Under each track carriage a right-angle reducer hangs beside the rack. Design the upright that holds it from a horizontal steel plate above. Datum is the reducer's centre height and the upright's face toward the reducer.

The plate's underside is 98 mm above the datum. The reducer's side is 110 mm square, with four M10 threads on an 84 mm square and two 10 mm dowel holes at centre height, 84 mm apart. A 110 mm square shim, 14.5 mm thick, goes between them and sets the gear mesh, so the face must be square to the plate. The pinion pushes with up to 5.24 kN along the track, 1.9 kN up or down and 2 kN toward the upright, 127 mm out from the face and 72 mm above the datum. A chain trough passes 50 mm behind the face, and the floor is 83 mm below the datum. Forty a year.

Twisting decides the thickness. The pinion's force acts about 138 mm from the middle of the web's thickness, so 5.24 kN gives 0.725 kN m. In a section 110 mm wide and 23 mm thick that is about 42 MPa of shear. The other two pushes add about 29 MPa of bending, and S235 carries it all comfortably.

I saw the web from 25 mm flat bar, 110 mm wide and 153 mm long, from the hanger plate down to the reducer's lower edge. After it is welded on, 2 mm is faced off where the shim bears, because the weld will have pulled it out of square. The facing covers the lower 115 mm, 5 mm past the shim, and the top stays at full thickness at the weld.

Four 11 mm holes take the M10 screws. The two dowel holes are reamed 0.03 mm under 10 mm, so the dowels sit tight in the web. Behind the 23 mm there are 27 mm left to the trough for screw heads.

The model, in OpenSCAD:

```openscad
// Hanger web, drawn lying down: y is up from the reducer's centre height, and z points from the faced side toward the reducer.

$fn = 96;

CLEAR_10 = 11;  // ISO 273
TIGHT = 0.03;  // by which a pressed dowel's hole is reamed under size
// stock on a ground face, on a milled one, and on one that is milled on a welded section
LEVELLING = 0.5;
FACING = 2;
BED_STOCK = 4;
SIDES = [-1, 1];
BED_Z = 50;
BEAM_H = 200;
BEAM_TOP = BED_Z + BEAM_H;
SEAT_BAR_H = 55;
RAIL_SEAT_H = SEAT_BAR_H - BED_STOCK;
RAIL_Z = BEAM_TOP + RAIL_SEAT_H;
BLOCK_H = 60;
RACK_Z = RAIL_Z;
DECK_Z = RAIL_Z + BLOCK_H - FACING;
HANGER_STOCK = 20;
HANGER_T = HANGER_STOCK - LEVELLING;
HANGER_Z = DECK_Z + FACING;  // top of the hanger plate, which sits in a land milled into the carriage's underside
CUBE = 110;
CUBE_CLEAR = 2.5;
CUBE_Z = RACK_Z - CUBE_CLEAR - CUBE / 2;
CUBE_PINS = [for (s = SIDES) [s * 42, 0]];
CUBE_PIN_D = 10;
CUBE_HOLES = [for (a = SIDES, b = SIDES) [a * 42, b * 42]];
WEB_STOCK = 25;
WEB_FACED = 60;
WEB_T = WEB_STOCK - FACING;
WEB_TOP = HANGER_Z - HANGER_T - CUBE_Z;
EPS = 0.01;


module level(points, z) {
    for (p = points)
        translate([p[0], p[1], z])
            children();
}


module drilled(d, depth) {
    translate([0, 0, -depth - EPS])
        cylinder(d = d, h = depth + 2 * EPS);
}


module web() {
    difference() {
        translate([-CUBE / 2, -CUBE / 2, -WEB_T])
            cube([CUBE, CUBE / 2 + WEB_TOP, WEB_STOCK]);
        translate([-CUBE / 2 - EPS, -CUBE / 2 - EPS, 0])
            cube([CUBE + 2 * EPS, CUBE / 2 + WEB_FACED + EPS, FACING + EPS]);
        level(CUBE_HOLES, 0)
            drilled(CLEAR_10, WEB_T);
        level(CUBE_PINS, 0)
            drilled(CUBE_PIN_D - TIGHT, WEB_T);
    }
}

web();
```
